Design the fixed axle of a crawler's bottom roller. The roller is 152 mm wide and runs in oil on two bronze bushes of 40 mm bore, which close by 0.09 mm when pressed in and lie, with their flanges, between 30 and 63 mm either side of the middle. End collars with a 36 mm bore are pressed on, and their inner faces come to 63.3 mm from the middle. The frame's walls stand a millimetre wider as welded, and the bolts draw them onto the axle's ends, to 248 mm apart inside. Against each wall stands a 9.5 mm seat plate with a notch 37 mm wide, whose flat roof rests on the axle 14 mm above its axis, and an M16 bolt comes through each wall on the axis. On a hump this one roller carries 48 kN. The axle must not turn.

On a hump each end carries 24.1 kN, centred in the seat 56 mm outside the collar's shoulder. On the 36 mm end that gives 24.1 kN × 56 mm / 4.6 cm³ = 290 N/mm², which calls for 42CrMo4. The shaft is turned, hardened and ground, as its middle is the bearing surface.

The journal is 39.82 mm across, which leaves about 0.09 mm of play once the bushes have closed. The ends are 36.09 mm, so the collars press on tight against shoulders at 63.3 mm.

At each end a flat 11.5 mm long is milled 14 mm from the axis. The seat rests on it, and it also keeps the shaft from turning. The load goes through 22.8 × 9.5 mm of contact at 111 N/mm², so the bolts only hold the shaft in place. Their M16 threads are 32 mm deep.

The model, in CadQuery:

```python
"""Bottom shaft. Its z runs along the axis from the middle, and its -x side, with the flats, lies upward in the frame."""

import cadquery as cq

PLATE = 9.53
TIGHT = 0.09
JOURNAL_PLAY = 0.18  # a bronze bush closes by half of this when it is pressed in
COARSE = {6: 1, 10: 1.5, 12: 1.75, 14: 2, 16: 2, 24: 3}
ROLLER_W = 152
JOURNAL_D, STUB_D, STUB_FLAT = 40, 36, 14
COLLAR_BOSS = 13.7
END_THREAD = 32
FRAME_IN = 248


def tapped_hole(d, deep):
    """A blind thread downward from z = 0, with its core hole drilled three pitches deeper."""
    core, end = d - COARSE[d], -deep - 3 * COARSE[d]
    return (
        cq.Workplane("XZ")
        .polyline([(0, 0), (d / 2, 0), (d / 2, -deep), (core / 2, -deep), (core / 2, end), (0, end - 0.18 * core)])
        .close()
        .revolve(360, (0, 0), (0, 1))
    )


def wheel_shaft(width, length):
    shoulder = width / 2 + 1 - COLLAR_BOSS
    journal = cq.Workplane("XY").cylinder(2 * shoulder, (JOURNAL_D - JOURNAL_PLAY) / 2).faces("<Z or >Z").edges().chamfer(0.5)
    return (
        cq.Workplane("XY")
        .cylinder(length, (STUB_D + TIGHT) / 2)
        .faces("<Z or >Z")
        .edges()
        .chamfer(1.5)
        .union(journal)
    )


FLAT_L = PLATE + 2

thread = tapped_hole(16, END_THREAD).translate((0, 0, FRAME_IN / 2))

# flats that carry the seats
flats = (
    cq.Workplane("XY")
    .pushPoints([(-STUB_FLAT - STUB_D, 0, FRAME_IN / 2), (-STUB_FLAT - STUB_D, 0, -FRAME_IN / 2)])
    .box(STUB_D, STUB_D, 2 * FLAT_L, centered=(False, True, True))
)

result = wheel_shaft(ROLLER_W, FRAME_IN).cut(thread).cut(thread.mirror("XY")).cut(flats)
```
